- Top surface around a centrifuge's chamber; guides hands and spills.
- Datum: rotor axis and the top of a steel plate; x rearward, y left, mm.
- Rotor, 156 across, lifts out through it. Its widest level is 38.5 below the datum.
- Steel bowl under the plate: inner radius 86.7 at 3 below, narrowing by 1°.
- Housing top, 192 square with 22 corners, at 2.5 above. It is 2.5 thick and lies on the steel. Its openings: radius 87.2 around the axis, joined at the rear by one 130 wide from x 69 to 93.5; 13 across at (-82, 69) and at (-60, 80), where a reed switch ends 0.5 under the deck and senses the lid's magnet through it; 4 across over each M3 thread.
- Lid's foam seal lands at radius 84.5 to 87.5, 5 above.
- Striker, 6.5 diameter, drops through at (-81, 69) and swings up to 2.3 forward as it leaves.
- Hinge plate: 126 wide, from radius 85.5 (but nowhere ahead of x 71) to x 96, 2.5 thick, top flush; two 8 mm bosses at (85, ±56) stand on the steel.
- Steel plate has M3 threads at (-73, 54) and (-73, 84).
- Show the rotor's direction, anticlockwise.
- Near mains parts; wiped with ethanol. 4,000 a year.

Deck and chamber throat form one moulding in flame-retardant ABS, 2.5 mm thick, so there is no joint between them where hands and spills go.

The throat is 166 mm across at the top and 40 mm deep. With 1 degree of draft its lower end has 82.3 mm radius, which leaves the rotor 4.3 mm all round. It ends just above the rotor's widest level. A gap of 1.3 mm to the bowl remains there for a seal. The throat's rounded edge ends at radius 83.6, so the lid's foam lies on flat surface.

At the rear the deck steps down by 2.5 mm to seat the hinge plate flush. Two 9.2 mm holes let the plate's bosses through to the steel.

The striker's hole is 9.4 mm, set 1 mm forward for its swing. A collar around it stands 1 mm proud, so a puddle doesn't run into the lock. Two countersunk holes take the M3 screws. The arrow is raised 0.3 mm and needs no print.

The part in CadQuery (millimetres):

```python
"""Deck. Z is the rotor's axis; the brief's datum, the top of the steel plate, is at Z = 233."""

import math
import cadquery as cq


def tan(degrees):
    return math.tan(math.radians(degrees))


def mirrored(*points):
    return [(x, side * y) for x, y in points for side in (1, -1)]


WALL, DRAFT = 2.5, 1
TOWER = 192
TOWER_R = 22
TOWER_Z = 235.5
FLANGE_Z = TOWER_Z - WALL  # top of the steel plate, on which the housing's top lies
DECK_Z, THROAT_R, THROAT_H = TOWER_Z + WALL, 83, 40
ARROW_R, ARROW_ANGLE, ARROW = 95, 235, [(-2.5, -10), (2.5, -10), (2.5, 0), (6, 0), (0, 9), (-6, 0), (-2.5, 0)]  # raised; the rotor's way of turning
HINGE_SCREWS = mirrored((85, 56))
STRIKER_X = -81
STRIKER_Y = 69
COLLAR_X = STRIKER_X - 1
COLLAR_BORE = 9.4
COLLAR_D = 12
LOCK_SCREWS = [(-73, STRIKER_Y + side * 15) for side in (1, -1)]


def turned(profile):
    """A round body from its half section, as (radius, z)."""
    return cq.Workplane("XZ").polyline(profile).close().revolve(360, (0, 0, 0), (0, 1, 0))


def boss(d, root, end, draft=DRAFT):
    """A drafted pin of diameter d at its end."""
    return turned([(0, root), (d / 2 + abs(end - root) * tan(draft), root), (d / 2, end), (0, end)])


def level(z):
    return cq.Workplane("XY", origin=(0, 0, z))


def rounded_square(size, radius):
    return cq.Sketch().rect(size, size).vertices().fillet(radius)


def hinge_plate(more, z):
    """The outline of the hinge plate, grown by more, one wall thick from z up."""
    width = 25 + more
    return (
        level(z)
        .center(TOWER / 2 - width / 2, 0)
        .rect(width, 126 + 2 * more)
        .extrude(WALL)
        .cut(level(z).circle(THROAT_R + WALL - more).extrude(WALL))
    )


inside = TOWER - 2 * WALL - 0.8
plate = (
    level(TOWER_Z)
    .placeSketch(rounded_square(TOWER - 1, TOWER_R - 0.5))
    .extrude(WALL, taper=DRAFT)
    .faces(">Z")
    .edges()
    .fillet(0.6)
)

# seat of the hinge plate
seat = hinge_plate(1.5, FLANGE_Z).intersect(
    level(FLANGE_Z).placeSketch(rounded_square(inside, TOWER_R - WALL)).extrude(WALL)
)

throat = boss(2 * (THROAT_R + WALL) - 2 * (THROAT_H - WALL) * tan(DRAFT), TOWER_Z, DECK_Z - THROAT_H)
throat_bore = boss(2 * THROAT_R - 2 * THROAT_H * tan(DRAFT), DECK_Z, DECK_Z - THROAT_H)
part = (
    plate.union(seat)
    .union(throat)
    .cut(throat_bore)
    .faces(">Z")
    .edges(cq.selectors.RadiusNthSelector(-1))
    .fillet(0.6)
)

arrow = (
    level(DECK_Z)
    .transformed(rotate=(0, 0, ARROW_ANGLE))
    .center(ARROW_R, 0)
    .polyline(ARROW)
    .close()
    .extrude(0.3, taper=20)
)
part = part.union(arrow)

collar = (COLLAR_X, STRIKER_Y, 0)
part = (
    part.union(boss(COLLAR_D, DECK_Z, DECK_Z + 1).translate(collar))
    .union(boss(COLLAR_D, TOWER_Z, FLANGE_Z).translate(collar))
    .cut(boss(COLLAR_BORE, DECK_Z + 1, FLANGE_Z, 0.5).translate(collar))
)

part = part.cut(hinge_plate(0.2, TOWER_Z))

result = (
    part.copyWorkplane(level(DECK_Z))
    .pushPoints(HINGE_SCREWS)
    .hole(2 * 4.6)
    .copyWorkplane(level(DECK_Z))
    .pushPoints(LOCK_SCREWS)
    .cskHole(2 * 1.7, 2 * 3.4, 90)
)
```
